This thin shaft rocks with a clock's escapement, about 135 times a minute for years. Friction in its bearings comes straight out of the pendulum's swing.

Datum: the back plate's inner face, z forward.
- Bearings: 1.3 mm holes in brass, through z −15 to −12 at the rear and z 47 to 51 at the front. End play 0.2 to 0.5 mm.
- It passes a 5 mm slot in the back plate, z −4 to 0.
- The hardened steel anchor, 3 mm bore, sits at z 31 to 35 and is driven on from the front.
- A brass collet, 3 mm bore, sits at z −11.3 to −4.5 and is driven on from the rear. It passes 75 N·mm when the beat is set.
- Load: up to about 4 N across a bearing, while the beat is set by finger.
- Oiled by hand, heated room; 300 a year.

Friction torque grows with pivot radius, so the pivots are as thin as handling allows: 1.2 mm in the 1.3 mm holes. With 4 N about 2 mm out from the shoulder, the bending stress is 4 × 2.15/0.17, near 50 MPa, which is easy for C45 steel. The shaft is turned in one piece, 66 mm long.

Both fitted parts come on from their own ends and stop against a 4 mm middle section, which still clears the 5 mm slot by 0.5 mm a side. The seats are 3.02 mm for the 3 mm bores, and each has a 0.5 mm lead-in so that the part starts straight. Outside the seats the shaft drops to 2.9 mm, so the parts slide freely until the last few millimetres.

The pivot shoulders stand 0.15 mm inside each bearing, which gives 0.3 mm of end play.

The part in CadQuery (millimetres):

```python
"""Anchor arbor."""

import cadquery as cq

RUN, TIGHT, EDGE = 0.05, 0.02, 0.2  # play of a pivot, interference of a driven seat, broken edge
PLATE_T = 4
GAP = 47
SHAKE = 0.15
FRONT = GAP + PLATE_T
ARBOR_D = 3
FINE_HOLE = 1.3
ANCHOR_Z = 31
ANCHOR_T = 4
CRUTCH_Z = -8.3
FINE_PIVOT = FINE_HOLE - 2 * RUN
SEAT = ARBOR_D + TIGHT
STEM = ARBOR_D - 0.1
FINE_END = [(STEM, GAP - SHAKE), (FINE_PIVOT, FRONT)]
BACK_ARCH_Z = -12
BACK_COCK_Z = -15
CRUTCH_SHOULDER = -4.5
ANCHOR_ARBOR = [BACK_COCK_Z, (FINE_PIVOT, BACK_ARCH_Z + SHAKE), (STEM, CRUTCH_Z), (SEAT, CRUTCH_SHOULDER), (4, ANCHOR_Z), (SEAT, ANCHOR_Z + ANCHOR_T + 0.5), *FINE_END]


def outline(steps):
    """Radius and height along a stepped round piece: both ends are chamfered, and a slight step is a lead-in."""
    points, z = [], steps[0]
    for d, end in steps[1:]:
        lead = 0.5 if points and abs(d / 2 - points[-1][0]) < EDGE else 0
        points += [(d / 2, z + lead), (d / 2, end)]
        z = end
    (r0, z0), (r1, z1) = points[0], points[-1]
    first, last = min(EDGE, (points[1][1] - z0) / 3), min(EDGE, (z1 - points[-2][1]) / 3)
    return [(r0 - first, z0), (r0, z0 + first), *points[1:-1], (r1, z1 - last), (r1 - last, z1)]


points = outline(ANCHOR_ARBOR)
result = (
    cq.Workplane("XZ")
    .polyline([(0, points[0][1]), *points, (0, points[-1][1])])
    .close()
    .revolve(360, (0, 0, 0), (0, 1, 0))
)
```
